Eight pivots in each machine, 480 a year, join swinging links to their brackets, so that a ground-following tool can rise and fall by some 13 degrees. Each pivot passes through two 10 mm cheeks with 20.5 mm holes, whose outer faces are 250 mm apart; between them turns a link 229 mm long over the flanges of its two plain bushes, which are 20.1 mm in the bore and 20 mm long, one at each end. When the tool is pressed against a tree, a pivot carries 24.4 kN across its axis, and it must stay put in the cheeks and leave the link free, in mud and rain.

The bushes ask for a smooth 20 mm shank, so I start from bright C45 bar and turn only the ends. Each is stepped down to 16 mm and threaded M16 over 23 mm; the pin is 300 mm long and zinc plated.

The shoulders are 249.8 mm apart, 0.2 mm less than the cheeks' outer faces. The nuts first draw the cheeks in by that much, then their washers stop on the shoulders. The pin is held firmly, and the link keeps about 0.8 mm of end play however hard the nuts are pulled.

Each end carries 12.2 kN. In shear that is 12,200 / 314 = 39 MPa. From the middle of a bush to the middle of its cheek is about 17 mm, so bending is 207 N m on 785 mm³, or 264 MPa, which drawn C45 bears. The threads take none of it.

CAD program (FreeCAD, mm):

```python
"""Link pin."""

import FreeCAD as App
import Part
from FreeCAD import Vector

CHEEK_Y = 115
CHEEK_T = 10
LINK_PIN_D = 20
LINK_PIN_L = 300


def turn(profile):
    """Revolves (radius, z) points about z."""
    points = [Vector(radius, 0, z) for radius, z in profile]
    face = Part.Face(Part.makePolygon(points + points[:1]))
    return face.revolve(Vector(0, 0, 0), Vector(0, 0, 1), 360)


def link_pin_profile():
    """The washers stop on its shoulders, so that the link stays free between the cheeks."""
    r, shoulder, end = LINK_PIN_D / 2, CHEEK_Y + CHEEK_T - 0.1, LINK_PIN_L / 2
    half = [(r, shoulder - 0.5), (r - 0.5, shoulder), (8, shoulder), (8, end - 1.5), (6.5, end), (0, end)]
    return [(radius, -z) for radius, z in half[::-1]] + half


result = turn(link_pin_profile())
Part.show(result)
```
